- Lower body of a turbomolecular pump, under vacuum. It carries motor, bearing and drag stators. 2,000 a year.
- Millimetres from underside and axis; angles anticlockwise from above.
- Housing: Ø120 bore, seam at 73; M5 screws at radius 66, ±5° from 40, 130, 220 and 310°.
- Coaxial: Ø64 cover up to 4, Ø44.6 oil cup, Ø32 bearing mount from 27, Ø44 motor core from 52.
- Drag stators: Ø52 bore from 48; Ø112 pilot, 73 to 78, above it a 112 × 3 O-ring.
- Cooling water: 8 mm tube at radius 43, height 9.5; two 18 mm high blocks, 269 to 355°.
- Drive: flat face 67.5 out at 180°; socket at height 22, offset 10 towards 270°; M4 threads 52 apart at 44.
- Foreline: G1/4 facing 270°, offset 21 towards the drive, height 30.5; 200 N sideways, 21 mm out.
- G1/8 ports: vent at 340°, height 63.5; purge at 0°, height 36.

Bores enter this body from many sides and it must hold vacuum, so I mill it from wrought 6061-T6. A pore in a casting could leak.

A ring-shaped well, 26 to 56 mm in radius, takes the drag stators. The column left inside it has 4 mm of wall round the motor core and leads the motor's heat down. A spigot 5 mm high centres the housing, and its top carries the O-ring.

The water tube lies in a 9 mm wide groove open to the underside, so no water passage is drilled next to the vacuum.

Two pairs of housing screws lie above solid metal near the drive face. Holes of 10 mm run 64 mm up from the underside to reach them. The other two pairs sit in open notches under the collar.

Gas leaves the well through a 9 mm hole that meets the foreline bore. An 8 mm wire way climbs at 25° from the socket to the motor, passing under the well's floor.

CAD program (CadQuery, mm):

```python
"""Base."""

import cadquery as cq
from math import acos, atan2, cos, degrees, hypot, radians, sin

M3 = (3, 0.5)
M4 = (4, 0.7)
G18, G14 = (9.73, 0.907), (13.16, 1.337)  # ISO 228 G1/8 and G1/4
M5_CLEAR = 5.5
SEAM_Z = 73
HOUSING_R = 71
BORE_R = 60
SEAL_W = 2.6
SEAL_H = 1.5
PLAY = 0.025  # the spigot has three times this a side in the housing's bore
BODY_R, COLLAR_Z, FACE_X = 60, 54, -67.5
FLAT_X, BODY_CORNER_Y, COLLAR_CORNER_Y = -40, 46, 49
SCREW_R = 66
PAIR_AT = -50
PAIR_HALF = 5
PAIRS = 4
SCREW_Z = 64
NOTCH_W, NOTCH_HALF = 22, 9
VENT_AT, VENT_Z, VENT_FLAT, FLAT_ROUND = -20, 63.5, 68, 10
PURGE_Z, PORT_FACE, SPOT_D, PORT_DEPTH = 36, 59, 16, 9
STUB_X = -21
STUB_Z = 30.5
STUB_BORE = 8.5
SOCKET_Y = -10
SOCKET_Z = 22
SPIGOT_R, SPIGOT_Z, WELL_R, FLOOR_Z, COLUMN_R = BORE_R - 3 * PLAY, 78, 56, 48, 26
MOTOR_ROOM_R = 20.5
MOTOR_FLOOR_Z = 37
FOOT_R = 32.5
GAS_HOLE = 9
PURGE_HOLE = 4
PURGE_HOLE_L = 41
KEY_HOLE = 10
STUB_TAP_L = 18.5
STUB_SEAL_D = 17.5
PLUG_SEAL_D = 12.8
PLUG_SEAL_H = 1.15
WIRE_ROOM_D, WIRE_ROOM_L, WIRE_HOLE, WIRE_HOLE_L, WIRE_RISE, WIRE_SLOPE = 20, 16, 8, 43, 4, 25
SOCKET_PITCH = 23
DRIVE_HOLE_Y, DRIVE_HOLE_Z, TAP_DEPTH = 26, 44, 9
GAS_AT = -degrees(acos(STUB_X / FOOT_R))
FORELINE_L = BODY_R + FOOT_R * sin(radians(GAS_AT))
TANGENT_AT = degrees(atan2(COLLAR_CORNER_Y, FACE_X) - acos(HOUSING_R / hypot(FACE_X, COLLAR_CORNER_Y)))
COOL_AT = -48
BAY_HALF = 45.5
BAY_H = 18.5
BLOCK_H = 18
BAY_R = 33.5
LOOP_R = 43
TUBE_SEAT = 8
BED_PLAY = 0.5
BED_LIFT = 0.15
BLOCK_SCREWS = [(54, 33), (39.5, 12)]
TUBE_Z = BAY_H - BLOCK_H / 2
CORE_Z = 52
CORE_R = 22
MOUNT_R = 16
MOUNT_SEAT_Z = 27
MOUNT_SCREW_R = 18.5
OIL_R = 22.5
COVER_Z = 0.5
COVER_T = 3.5
COVER_RECESS_R = 32.25
COVER_SCREW_R = 28
COVER_SCREWS = 4
PRY_AT = 135
PRY_D = 8
UP, DOWN = 1, -1


def polar(r, angle):
    return (r * cos(radians(angle)), r * sin(radians(angle)))


def level(z):
    return cq.Workplane("XY", origin=(0, 0, z))


def radial(r, angle, z):
    """A place on the side of the pump, with its z axis pointing outward and its y axis up."""
    return cq.Workplane(cq.Plane((*polar(r, angle), z), xDir=(*polar(1, angle + 90), 0), normal=(*polar(1, angle), 0)))


def bore(place, d, depth, way=DOWN):
    return place.circle(d / 2).extrude(way * depth, combine=False)


def tapped(place, thread, depth, way=DOWN):
    d, pitch = thread
    return bore(place, d, depth, way).union(bore(place, round(d - pitch, 1), depth + 3 * pitch, way))


HOUSING_SCREWS = [polar(SCREW_R, PAIR_AT + k * 360 / PAIRS + side * PAIR_HALF) for k in range(PAIRS) for side in (-1, 1)]
SUNK_SCREWS = [p for p in HOUSING_SCREWS if p[0] < 0]
FOOT_SCREWS = [polar(FOOT_R, GAS_AT + a) for a in (60, 180, 300)]
COVER_HOLES = [polar(COVER_SCREW_R, k * 360 / COVER_SCREWS) for k in range(COVER_SCREWS)]
MOUNT_SCREWS = [polar(MOUNT_SCREW_R, a) for a in (60, 180, 300)]
BLOCK_HOLES = [polar(r, COOL_AT + side * a) for side in (-1, 1) for r, a in BLOCK_SCREWS]
SOCKET_HOLES = [(x * SOCKET_PITCH / 2, y * SOCKET_PITCH / 2) for x in (-1, 1) for y in (-1, 1)]
VENT = radial(VENT_FLAT, VENT_AT, VENT_Z)
PURGE = cq.Workplane(cq.Plane((PORT_FACE, 0, PURGE_Z), xDir=(0, 0, 1), normal=(1, 0, 0)))
FORELINE = radial(BODY_R, -90, STUB_Z).center(STUB_X, 0)
SOCKET = radial(-FACE_X, 180, SOCKET_Z).center(-SOCKET_Y, 0)
WIRE_WAY = SOCKET.transformed(rotate=(WIRE_SLOPE, 0, 0), offset=(0, WIRE_RISE, -WIRE_ROOM_L))
DRIVE_HOLES = radial(-FACE_X, 180, DRIVE_HOLE_Z).pushPoints([(-DRIVE_HOLE_Y, 0), (DRIVE_HOLE_Y, 0)])


def body_block():
    return (
        level(0)
        .moveTo(0, BODY_R)
        .lineTo(FLAT_X, BODY_R)
        .lineTo(FACE_X, BODY_CORNER_Y)
        .lineTo(FACE_X, -BODY_CORNER_Y)
        .lineTo(FLAT_X, -BODY_R)
        .lineTo(0, -BODY_R)
        .threePointArc((BODY_R, 0), (0, BODY_R))
        .close()
        .extrude(COLLAR_Z)
    )


def collar_block():
    flat_half = degrees(acos(VENT_FLAT / HOUSING_R))
    flat_start, flat_end = VENT_AT - flat_half, VENT_AT + flat_half
    return (
        level(COLLAR_Z)
        .moveTo(FACE_X, -COLLAR_CORNER_Y)
        .lineTo(*polar(HOUSING_R, -TANGENT_AT))
        .threePointArc(polar(HOUSING_R, (flat_start - TANGENT_AT) / 2), polar(HOUSING_R, flat_start))
        .lineTo(*polar(HOUSING_R, flat_end))
        .threePointArc(polar(HOUSING_R, (flat_end + TANGENT_AT) / 2), polar(HOUSING_R, TANGENT_AT))
        .lineTo(FACE_X, COLLAR_CORNER_Y)
        .close()
        .extrude(SEAM_Z - COLLAR_Z)
        .edges("|Z")
        .filter(lambda e: e.Center().x > 0)
        .fillet(FLAT_ROUND)
    )


def notch(angle):
    """The recess under the collar for a pair of screws that lies in the open."""
    start, end = angle - NOTCH_HALF, angle + NOTCH_HALF
    return (
        level(COLLAR_Z)
        .moveTo(*polar(BODY_R, start))
        .threePointArc(polar(BODY_R, angle), polar(BODY_R, end))
        .tangentArcPoint(polar(BODY_R + NOTCH_W, end), relative=False)
        .tangentArcPoint(polar(BODY_R + NOTCH_W, start), relative=False)
        .tangentArcPoint(polar(BODY_R, start), relative=False)
        .close()
        .extrude(SCREW_Z - COLLAR_Z)
    )


def bay_block():
    start, end = COOL_AT - BAY_HALF, COOL_AT + BAY_HALF
    return (
        level(0)
        .moveTo(*polar(BAY_R, start))
        .threePointArc(polar(BAY_R, COOL_AT), polar(BAY_R, end))
        .lineTo(*polar(HOUSING_R, end))
        .threePointArc(polar(HOUSING_R, COOL_AT), polar(HOUSING_R, start))
        .close()
        .extrude(BAY_H)
        .edges("|Z")
        .fillet(4.5)
    )


cover, bed, crown = COVER_Z + COVER_T, TUBE_SEAT / 2 + BED_PLAY, TUBE_Z + TUBE_SEAT / 2 + BED_LIFT
spigot = level(SEAM_Z).circle(SPIGOT_R).extrude(SPIGOT_Z - SEAM_Z).faces(">Z").edges().chamfer(0.5)
base = body_block().union(collar_block()).union(spigot)
base = base.cut(notch(PAIR_AT)).cut(notch(PAIR_AT + 360 / PAIRS)).cut(bay_block())

# Well for the drag stages round the motor column
base = base.cut(level(FLOOR_Z).circle(WELL_R).circle(COLUMN_R).extrude(SPIGOT_Z - FLOOR_Z))

# Cover recess, oil room, seat of the bearing mount and motor room
rooms = (
    cq.Workplane("XZ")
    .polyline([
        (0, 0), (COVER_RECESS_R, 0), (COVER_RECESS_R, cover), (OIL_R + SEAL_W, cover), (OIL_R + SEAL_W, cover + SEAL_H),
        (OIL_R, cover + SEAL_H), (OIL_R, MOUNT_SEAT_Z), (MOUNT_R, MOUNT_SEAT_Z), (MOUNT_R, MOTOR_FLOOR_Z), (MOTOR_ROOM_R, MOTOR_FLOOR_Z),
        (MOTOR_ROOM_R, CORE_Z), (CORE_R, CORE_Z), (CORE_R, SPIGOT_Z), (0, SPIGOT_Z),
    ])
    .close()
    .revolve(360, (0, 0, 0), (0, 1, 0))
)
base = base.cut(rooms)
base = base.cut(bore(level(cover).pushPoints([polar(COVER_RECESS_R, PRY_AT)]), PRY_D, cover))
base = base.cut(tapped(level(MOUNT_SEAT_Z).pushPoints(MOUNT_SCREWS), M3, TAP_DEPTH, UP))

# Bed of the cooling tube
tube_bed = level(0).circle(LOOP_R + bed).circle(LOOP_R - bed).extrude(crown).faces(">Z").edges().fillet(TUBE_SEAT / 2)
base = base.cut(tube_bed)

base = base.cut(bore(level(SEAM_Z).pushPoints(HOUSING_SCREWS), M5_CLEAR, SEAM_Z - SCREW_Z))
base = base.cut(bore(level(SCREW_Z).pushPoints(SUNK_SCREWS), KEY_HOLE, SCREW_Z))
base = base.cut(tapped(level(cover).pushPoints(COVER_HOLES), M3, TAP_DEPTH, UP))
base = base.cut(tapped(level(BAY_H).pushPoints(BLOCK_HOLES), M4, TAP_DEPTH, UP))
base = base.cut(tapped(level(FLOOR_Z).pushPoints(FOOT_SCREWS), M4, TAP_DEPTH))
base = base.cut(bore(level(FLOOR_Z).pushPoints([polar(FOOT_R, GAS_AT)]), GAS_HOLE, FLOOR_Z - STUB_Z + GAS_HOLE / 2))

base = base.cut(bore(FORELINE, STUB_SEAL_D, SEAL_H))
base = base.cut(tapped(FORELINE, G14, STUB_TAP_L))
base = base.cut(bore(FORELINE, STUB_BORE, FORELINE_L))

base = base.cut(bore(VENT, G18[0], VENT_FLAT - WELL_R + 1))

base = base.cut(bore(PURGE, SPOT_D, 2, UP))
base = base.cut(bore(PURGE, PLUG_SEAL_D, PLUG_SEAL_H))
base = base.cut(tapped(PURGE, G18, PORT_DEPTH))
base = base.cut(bore(PURGE, PURGE_HOLE, PURGE_HOLE_L))

base = base.cut(bore(SOCKET, WIRE_ROOM_D + 2 * SEAL_W, SEAL_H))
base = base.cut(bore(SOCKET, WIRE_ROOM_D, WIRE_ROOM_L))
base = base.cut(tapped(SOCKET.pushPoints(SOCKET_HOLES), M3, TAP_DEPTH))
base = base.cut(bore(WIRE_WAY.transformed(offset=(0, 0, 3)), WIRE_HOLE, WIRE_HOLE_L + 3))
base = base.cut(tapped(DRIVE_HOLES, M4, TAP_DEPTH))

result = base
```
